- The tail of a toy quadcopter's lower body opens so that the user can slide out a 57 x 25 x 10 mm, 25 g cell. This door closes it.
- Datum: the hinge axis, across the craft; x forward, z up, in mm.
- Hinge beds: open-topped, 2.6 wide, from 9.9 to 13.5 each side of the middle. A cover above them stops anything rising out.
- Opening: all of the tail from x −9.7 back to −27.3, up to a seam at z 13, plus a slot 19.8 wide forward to the hinge. The belly passes 2.25 below the axis and rises 8° rearward.
- Catch: two fixed ribs, 1.8 to 2.7 each side of the middle, front edges at x −20.5, lower corners at z 16.5, ramped 35°.
- Cell: rear end at x −6, z 2.3 to 12.3; it must not slide back in a bump.
- Keep clear a plug pair at x −15.2 to −11.8, z 4 to 10.5.
- Swings about 100°, by fingertip. 200,000 a year.

The door has to carry on the body's shape, hinge and latch, and PP does all three in one moulding because it bends repeatedly without cracking. The skin is 0.8 mm.

Two 2.4 mm pegs turn in the beds. They stand on a hollow knuckle, which avoids a thick lump that would sink, and two rails stiffen the narrow tongue between hinge and tail.

The latch is an upright finger, 12 mm wide and 1.3 thick, with about 15 mm free to bend. Its tip stands 2.2 mm above the corners of the catch. Two ribs tie its root to the tail's wall and floor, so that the finger bends and not the skin beneath it. Behind the cell a low stop, 8 mm wide, leaves 0.3 mm of play and stands clear ahead of the plug pair. Outside, two ribs on each side, 0.45 mm proud, give a fingertip its hold.

The part in CadQuery (millimetres):

```python
"""Battery door, in the whole craft's coordinates: the hinge axis, the brief's datum, lies at x = -48, z = 63.3."""

import math
import cadquery as cq

WALL = 0.8
RIB_DRAFT = 0.6
RIB = 0.9
PLAN = [(78.5, 0), (78, 6), (76.2, 12), (71, 17.5), (63, 21.5), (53, 24), (40, 25), (20, 24), (0, 22.5), (-25, 21), (-48, 19),
        (-62, 17.6), (-69.6, 16.4), (-73.8, 13.2), (-75.1, 7), (-75.3, 0)]  # half outline, nose to tail
SEAM = 76.3  # where the shells meet
HULL_TOP = 78
HULL_DEPTHS = (0, 0.2, 0.4, 0.56, 0.69, 0.8, 0.88, 0.94, 0.974, 0.99)
BELLY_Z, BELLY_RISE = 54.3, 8  # height at x = 0; degrees up toward the tail
BELLY_STEP = 0.2  # the rear hull stands in from the chin
CELL_X = -54
CELL_Z = 65.6
HINGE_X, HINGE_Z, HINGE_D, KNUCKLE_R = -48, 63.3, 2.4, 2.2
PIVOT_END = 13.2
RAIL = 2
DOOR_EDGE = -58
TONGUE_HALF = 9.6
DOOR_RIBS = (-68.5, -60)
FINGER_X = -68.5
FINGER_T = 1.3
FINGER_HALF = 6
FINGER_ROOT = 67
FINGER_TOP = 82


def tan(degrees):
    return math.tan(math.radians(degrees))


def slab(x0, x1, y0, y1, z0, z1):
    return cq.Workplane("XY").box(x1 - x0, y1 - y0, z1 - z0, centered=False).translate((x0, y0, z0))


def rib(x0, x1, y0, y1, root, tip):
    """An upright rib or pocket: these sizes at its tip, wider toward its root."""
    grow = 2 * abs(tip - root) * tan(RIB_DRAFT)
    return (
        cq.Workplane("XY", origin=((x0 + x1) / 2, (y0 + y1) / 2, root))
        .rect(x1 - x0 + grow, y1 - y0 + grow)
        .workplane(offset=tip - root)
        .rect(x1 - x0, y1 - y0)
        .loft(ruled=True)
    )


def across(points, y0, y1):
    """A profile of (x, z) drawn across the craft."""
    return cq.Workplane("XZ", origin=(0, y0, 0)).polyline(points).close().extrude(y0 - y1)


def heading(points, k, closed):
    """The direction of a smooth curve at its point k."""
    steps = [points[(i + 1) % len(points)] - points[i] for i in (k - 1, k) if closed or 0 <= i < len(points) - 1]
    return sum((s * (1 / s.Length**2) for s in steps), cq.Vector()).normalized()


def inward(grid, wall):
    """A net of surface points, moved into the material by the wall."""
    normal = lambda k, i: heading(grid[k], i, True).cross(heading([row[i] for row in grid], k, False)).normalized()
    return [[p + normal(k, i) * wall for i, p in enumerate(row)] for k, row in enumerate(grid)]


SIDES = (1, -1)
OUTLINE = [cq.Vector(x, y, 0) for x, y in PLAN] + [cq.Vector(x, -y, 0) for x, y in PLAN[-2:0:-1]]


def outline(inset):
    return [p + cq.Vector(0, 0, 1).cross(heading(OUTLINE, k, True)) * inset for k, p in enumerate(OUTLINE)]


def ring(points):
    steps = [(b - a).Length for a, b in zip(OUTLINE, OUTLINE[1:] + OUTLINE[:1])]
    parameters = [float(sum(steps[:k])) for k in range(len(steps) + 1)]
    return cq.Wire.assembleEdges([cq.Edge.makeSpline(points, periodic=True, parameters=parameters)])


def belly(x):
    return BELLY_Z - x * tan(BELLY_RISE)


def hull(wall=0):
    """The rear lower body: outlines that draw in toward a flat bottom, which rises to the tail."""
    side, nose, tail, lean = 11, 8, 1.4, 1.2
    length, width, grid = PLAN[0][0] - PLAN[-1][0], max(y for _, y in PLAN), []
    for depth in HULL_DEPTHS:
        tuck, row = 1 - (1 - depth**4) ** 0.25, []
        for p in outline(BELLY_STEP + depth * lean):
            ahead = (p.x - PLAN[-1][0]) / length
            x = p.x - tuck * (nose * ahead**3 - tail * (1 - ahead) ** 3)
            z = HULL_TOP - depth / HULL_DEPTHS[-1] * (HULL_TOP - belly(x))
            row.append(cq.Vector(x, p.y * (1 - tuck * side / width), z))
        grid.append(row)
    if wall:
        grid = inward(grid, wall)
        grid[0] = [cq.Vector(p.x, p.y, HULL_TOP + 0.5) for p in grid[0]]
        grid[-1] = [cq.Vector(p.x, p.y, belly(p.x) + wall) for p in grid[-1]]
    rings = [ring(row) for row in grid]
    sides = [
        face
        for k in (0, 3, 6)
        for face in cq.Solid.makeLoft(rings[k : k + 4]).Faces()
        if face.geomType() != "PLANE"
    ]
    caps = [cq.Face.makeFromWires(rings[0]), cq.Face.makeFromWires(rings[-1])]
    return cq.Workplane(obj=cq.Solid.makeSolid(cq.Shell.makeShell([caps[0], *sides, caps[1]])))


def door_room():
    """All that the door takes of the rear hull: the tail and a tongue that reaches the hinge."""
    tail = slab(-90, DOOR_EDGE, -30, 30, 50, SEAM - 0.2)
    return tail.union(slab(DOOR_EDGE - 1, HINGE_X, -TONGUE_HALF, TONGUE_HALF, 50, 70))


def knuckle(r, y0, y1):
    return cq.Workplane("XZ", origin=(HINGE_X, y0, HINGE_Z)).circle(r).extrude(y0 - y1)


inside = hull(WALL / 2)
door = hull()

# grip ribs
grip = hull(-0.45)
for x in DOOR_RIBS:
    door = door.union(grip.intersect(rib(x - RIB / 2, x + RIB / 2, -25, 25, HULL_TOP, belly(x) + 2.5)))

door = door.cut(hull(WALL)).intersect(door_room())

# hollow knuckle with a peg at each end, and two rails that stiffen the tongue
half, bore = TONGUE_HALF - RAIL, KNUCKLE_R - WALL
hollow = knuckle(bore, -half, half).union(slab(HINGE_X - 3, HINGE_X + bore, -half, half, HINGE_Z - 0.3, 70))
heel = slab(HINGE_X - KNUCKLE_R, HINGE_X, -TONGUE_HALF, TONGUE_HALF, belly(HINGE_X) + 0.7, HINGE_Z)
door = door.union(
    knuckle(KNUCKLE_R - 0.05, -TONGUE_HALF, TONGUE_HALF)
    .union(heel)
    .cut(hollow)
    .cut(slab(-60, -40, -half, half, HINGE_Z + 1.2, 70))
)
end, top = DOOR_EDGE - 6, HINGE_Z + KNUCKLE_R - 0.1
rail = [(HINGE_X, belly(HINGE_X) + WALL / 2), (HINGE_X, top), (DOOR_EDGE - 2, top), (end, belly(end) + WALL / 2)]
for side in SIDES:
    door = door.union(across(rail, side * half, side * TONGUE_HALF))
for side in SIDES:
    door = door.union(knuckle(HINGE_D / 2, side * (TONGUE_HALF - 0.5), side * PIVOT_END))

# stop for the cell, and the springy latch finger, whose root two ribs tie to the tail's wall and the floor
door = door.union(rib(CELL_X - 0.3 - RIB, CELL_X - 0.3, -4, 4, 60, CELL_Z + 2.5).intersect(inside))
finger = rib(FINGER_X, FINGER_X + FINGER_T, -FINGER_HALF, FINGER_HALF, 62, FINGER_TOP)
door = door.union(finger.intersect(inside.union(slab(-72, -60, -9, 9, 70, FINGER_TOP))))
tie = [(PLAN[-1][0], 60), (PLAN[-1][0], FINGER_ROOT), (FINGER_X + 4, FINGER_ROOT), (DOOR_EDGE + 2, belly(DOOR_EDGE) + WALL), (DOOR_EDGE + 2, 60)]
for side in SIDES:
    door = door.union(across(tie, side * (FINGER_HALF - 1.2), side * (FINGER_HALF - 1.2 + RIB)).intersect(inside))

result = door
```
